Inside the axle of an electric trolley, a circuit board has to sit between two motors. Please design what holds it. The board goes in from the axle's end together with the right motor, already fixed to it.

Datum: middle of the axle, x to the right, z up. The bore is 58 mm. The board is 137 by 52 by 1.6 mm, centred on x = 0, with its underside at z = -10 and 3.2 mm holes at x = ±50, y = ±20. The motor's tail face is at x = 82. It has M3 threads at y = ±13, z = -13, and a central encoder cover, 28 mm across, that stands out 9 mm. Its two terminals are above the cover, at z = 17.

The load is the board's own weight over bumps. It carries up to 16 A, so a fault could make heat. Leads need the space above the board. 1,500 a year.

A shell close above the bottom of the bore supports the board along its length. At rest it hangs from the motor's two screws, with 0.5 mm of air below it. When a bump bends it down that far, it meets the bore, which then shares the load. The shell has a 28.5 mm outside radius, 0.5 mm less than the bore, and a 2 mm wall. It stops at z = -17, which leaves the space above free for leads.

I mould it in flame-retardant ABS, because of the currents on the board. Four posts, 6 mm at the top and tapered for draft, rise to z = -10. Their 2.35 mm pilot holes take thread-forming screws, so no inserts are needed.

The end wall at x = 82 carries the two 3.4 mm screw holes and is cut out round the encoder cover with 0.2 mm to spare. It ends at z = -6, below the motor's terminals. Motor, carrier and board then slide in as one unit.

CAD program (FreeCAD, mm):

```python
"""Board carrier. A shell with posts for the controller. Its end wall is screwed to the right motor's tail, so that both slide into the axle as one."""

import math
import FreeCAD as App
import Part
from FreeCAD import Vector

AXLE_L = 476
NODE_BORE = 58
CLEAR_M3 = 3.4
HOUSING_L = 45
HOUSING_FLANGE = 3
GEARBOX_AT = AXLE_L / 2 + HOUSING_FLANGE - HOUSING_L
GEAR_L = 42
MOTOR_L = 72
ENCODER_D = 28
TAIL_SCREW = 13
TAIL_AT = -GEAR_L - MOTOR_L
DRAFT = 0.6
TAPER = math.tan(math.radians(DRAFT))
PILOT_2_9 = 2.35
BOARD_AT = -10
BOARD_SCREW = (50, 20)
SLED_FROM, SLED_TO, SLED_WALL, SLED_RIM, SLED_POST, SLED_END_TOP = -56, GEARBOX_AT + TAIL_AT, 2, -17, 6, -6
SLED_R = NODE_BORE / 2 - 0.5
TAIL_PLACES = [(-TAIL_SCREW, -TAIL_SCREW), (TAIL_SCREW, -TAIL_SCREW)]
BOARD_PLACES = [(i * BOARD_SCREW[0], j * BOARD_SCREW[1]) for i in (-1, 1) for j in (-1, 1)]


def trough(r, top, x):
    """The part of a circle about the axle's axis that lies below z = top."""
    y = math.sqrt(r ** 2 - top ** 2)
    return Part.Arc(Vector(x, -y, top), Vector(x, 0, -r), Vector(x, y, top)).toShape()


def profile(outer, inner, side):
    """A face between two troughs; side holds the (y, z) corners between their right ends."""
    x = outer.Vertexes[0].X
    ends = []
    for i, sign in ((-1, 1), (0, -1)):
        corners = [Vector(x, sign * y, z) for y, z in side]
        ends.append(Part.makePolygon([outer.Vertexes[i].Point] + corners + [inner.Vertexes[i].Point]))
    return Part.Face(Part.Wire([outer, ends[0], inner, ends[1]]))


def pilot(d, depth):
    """The room of a moulded hole below z = 0, for a thread-forming screw."""
    return Part.makeCone(d / 2 - depth * TAPER * 0.7, d / 2 + depth * TAPER * 0.3, depth, Vector(0, 0, -depth))


end_wall = profile(
    trough(SLED_R, SLED_RIM, SLED_TO),
    trough(ENCODER_D / 2 + 0.2, SLED_END_TOP, SLED_TO),
    [(SLED_R - 7, SLED_RIM), (SLED_R - 9, SLED_END_TOP)],
).extrude(Vector(-2 * SLED_WALL, 0, 0))
for y, z in TAIL_PLACES:
    end_wall = end_wall.cut(Part.makeCylinder(CLEAR_M3 / 2, 4 * SLED_WALL, Vector(SLED_TO - 3 * SLED_WALL, y, z), Vector(1, 0, 0)))

# the inner side of the end wall has draft
low, high = -SLED_R - 2, 0
draft_x = [SLED_TO - SLED_WALL + TAPER * (z - (CLEAR_M3 - TAIL_SCREW - 6)) for z in (low, high)]
keep = Part.Face(Part.makePolygon([
    Vector(draft_x[0], -SLED_R - 2, low),
    Vector(SLED_TO + 1, -SLED_R - 2, low),
    Vector(SLED_TO + 1, -SLED_R - 2, high),
    Vector(draft_x[1], -SLED_R - 2, high),
    Vector(draft_x[0], -SLED_R - 2, low),
])).extrude(Vector(0, 2 * SLED_R + 4, 0))
end_wall = end_wall.common(keep)

bore = Part.makeCylinder(SLED_R - 0.2, 2 * SLED_TO, Vector(-SLED_TO, 0, 0), Vector(1, 0, 0))
posts = [
    Part.makeCone(SLED_POST / 2 + SLED_R * TAPER * 2, SLED_POST / 2, SLED_R, Vector(x, y, BOARD_AT - SLED_R)).common(bore)
    for x, y in BOARD_PLACES
]

shell = profile(
    trough(SLED_R, SLED_RIM, SLED_FROM),
    trough(SLED_R - SLED_WALL, SLED_RIM, SLED_FROM),
    [],
).extrude(Vector(SLED_TO - SLED_FROM - 1, 0, 0))
part = shell.fuse(end_wall).removeSplitter()
part = part.multiFuse(posts).removeSplitter()
for x, y in BOARD_PLACES:
    part = part.cut(pilot(PILOT_2_9, 8.4).translated(Vector(x, y, BOARD_AT)))

result = part
Part.show(result)
```
